This arm carries the lower end of a delivery robot's lower left door leaf and turns it through 60 degrees; 3,000 a year. Origin: the door shaft's axis, x toward the robot's middle, y forward, door shut. The shaft ends in a 10 mm square, and a slip clutch under the arm drives it. The arm's underside runs 5 mm above a deck, and the underside of the cabin's floor is 11 mm above that deck. The leaf is screwed on at x = 118 and 142, y = 159, 23 mm above the arm's underside. A 10 mm lock bolt rises at (128.5, 52). One sensor must see the arm at (35, -83) only when shut, and another at (89, -11) only when open. Rubber stops, 11 mm in diameter, end its travel at (144.5, 112) shut and (95, -1) open. The side shell's edge hangs just above the arm's level at (6, 114); pass round it when open. A guest may pull the leaf's edge, at x = 203, with 100 N.

Everything this arm meets lies in one plane except the leaf, so it is a flat plate with one flange. I laser-cut it from 3 mm S355, which leaves 3 mm under the cabin floor, and fold the end up with a 6 mm inner radius, twice the thickness, to suit this steel. The square is broached and pressed on the shaft, so the leaf has no play there. The plate runs sideways first and then turns forward: with the door open, the shell's edge stands in that crook, about 16 mm from the steel. The forward part is 21 mm wide and has an 11.5 mm hole for the bolt. With 100 N at the leaf's edge, that section sees 100 × 74.5 = 7,450 N mm, or about 40 MPa. A spur 12 mm wide reaches back to the first sensor and swings over the second, and a round notch clears the open stop by 2 mm while the door is shut.

CAD program (build123d, mm):

```python
"""Bottom left arm."""

import math
from build123d import *

SHEET = 3
WIDE_BEND = 2 * SHEET
PIVOT = (204, 88)
DOOR_SWING = 60
ARM_REACH = 247
ARM_SCREWS_X = (62, 86)
ARM_SCREW_RISE = 23


def polar(radius, degrees, centre=(0, 0)):
    return centre[0] + radius * math.cos(math.radians(degrees)), centre[1] + radius * math.sin(math.radians(degrees))


def both_sides(points):
    return [(side * x, *rest) for x, *rest in points for side in (-1, 1)]


def outline(corners):
    """A face from corners (x, y) or (x, y, radius)."""
    points, runs = [Vector(*c[:2]) for c in corners], []
    for k, (corner, p) in enumerate(zip(corners, points)):
        a, b = (points[k - 1] - p).normalized(), (points[(k + 1) % len(points)] - p).normalized()
        radius, half = corner[2] if len(corner) > 2 else 0, math.radians(a.get_angle(b)) / 2
        leg = radius / math.tan(half)
        runs.append((p + a * leg, p + (a + b).normalized() * (radius / math.sin(half) - radius), p + b * leg) if radius else (p,))
    edges = []
    for run, following in zip(runs, runs[1:] + runs[:1]):
        if len(run) > 1:
            edges.append(Edge.make_three_point_arc(*run))
        if (following[0] - run[-1]).length > 1e-6:
            edges.append(Edge.make_line(run[-1], following[0]))
    face = Face(Wire(edges))
    return face if face.normal_at().Z > 0 else -face


def rounded(width, length, radius, x=0, y=0):
    return outline([(x + a * width / 2, y + b * length / 2, radius) for a, b in ((1, 1), (-1, 1), (-1, -1), (1, -1))])


def flange(start, end, thickness, steps, up=(0, 0, 1), radius=None):
    """Folds on at an edge of a sheet's underside, with the sheet to the left of start-end. steps: (angle, flat length after the bend); the inner radius is one thickness unless it is given."""
    start, along, up = Vector(start), Vector(end) - Vector(start), Vector(up).normalized()
    out, radius = along.normalized().cross(up), radius or thickness
    for angle, length in steps:
        centre = start + up * (radius + thickness if angle > 0 else -radius)
        axis = Axis((0, 0, 0), along * math.copysign(1, -angle))
        section = Face(Wire.make_polygon([start, start + along, start + along + up * thickness, start + up * thickness]))
        revolve(section, Axis(centre, axis.direction), abs(angle))
        start, up, out = centre + (start - centre).rotate(axis, abs(angle)), up.rotate(axis, abs(angle)), out.rotate(axis, abs(angle))
        extrude(Face(Wire.make_polygon([start, start + along, start + along + up * thickness, start + up * thickness])), length, dir=out)
        start += out * length


def holes(diameter, points, plane=Plane.XY, depth=SHEET):
    """Round holes from a plane, along its normal."""
    add([Solid.make_cylinder(diameter / 2, depth, Plane(plane.from_local_coords((*p[:2], 0)), z_dir=plane.z_dir)) for p in points], mode=Mode.SUBTRACT)


FLAG_R, FLAG_WAY, FLAG_W = 90, 247, 12
FLAG_TIP = polar(FLAG_R, FLAG_WAY)
ARM_HUB = 10.5
CRANK_X, CRANK_EDGE = ARM_SCREWS_X[0] + 3, [(ARM_SCREWS_X[1] - PIVOT[0], 28), (ARM_HUB, ARM_HUB - 1)]
LOCK_AT = ((CRANK_X + ARM_SCREWS_X[1]) / 2, 140)
BOLT_HOLE = 11.5
BUFFER_D = 11
ARM_SQUARE = 10


def door_arm(reach, fold, flag):
    """A right arm about its pivot. The crank clears the side shell's edge; a driven arm has a flag for the two end sensors and a hole for the bolt."""
    (x0, x1), front = (x - PIVOT[0] for x in ARM_SCREWS_X), reach - PIVOT[1] - SHEET - WIDE_BEND
    (x, y), half, crank, hub = FLAG_TIP, FLAG_W / 2, CRANK_X - PIVOT[0], ARM_HUB
    spur = [(x - half, -7, 8), (x - half, y - half, 5), (x + half, y - half, 5), (x + FLAG_W, -9, 4)] * flag
    with BuildPart() as arm:
        extrude(outline([(hub, -hub - 1.5, hub), (*CRANK_EDGE[1], hub), (*CRANK_EDGE[0], 14), (x1, front - 25, 20), (x1 + 8, front - 7, 10), (x1 + 8, front), (x0 - 8, front), (x0 - 8, front - 7, 10), (crank, front - 29, 20), (crank, 4, 30), *spur]), SHEET)
        flange((x1 + 8, front, 0), (x0 - 8, front, 0), SHEET, [(fold * 90, ARM_SCREW_RISE + 4 - WIDE_BEND)], radius=WIDE_BEND)
        extrude(rounded(ARM_SQUARE, ARM_SQUARE, 0), SHEET, mode=Mode.SUBTRACT)
        holes(4.2, [(x, ARM_SCREW_RISE if fold > 0 else SHEET - ARM_SCREW_RISE) for x in (x0, x1)], Plane.XZ.offset(PIVOT[1] - reach))
        if flag:
            holes(BOLT_HOLE, [(LOCK_AT[0] - PIVOT[0], LOCK_AT[1] - PIVOT[1])])
            holes(BUFFER_D + 4, [(FLAG_STOPS[1][0] - PIVOT[0], FLAG_STOPS[1][1] - PIVOT[1])])  # notch that clears the flag's stop
    return arm.part


def make_bottom_right_arm():
    return door_arm(ARM_REACH, 1, True)


def swung_open(x, y):
    """Where a point of a right arm stands when its leaf is open."""
    return polar(math.hypot(x, y), math.degrees(math.atan2(y, x)) - DOOR_SWING, PIVOT)


FLAG_STOPS = both_sides([swung_open(FLAG_TIP[0] - (FLAG_W + BUFFER_D) / 2, FLAG_TIP[1])])
right = make_bottom_right_arm()

with BuildPart() as left:
    mirror(right, about=Plane.YZ)

result = left.part
```
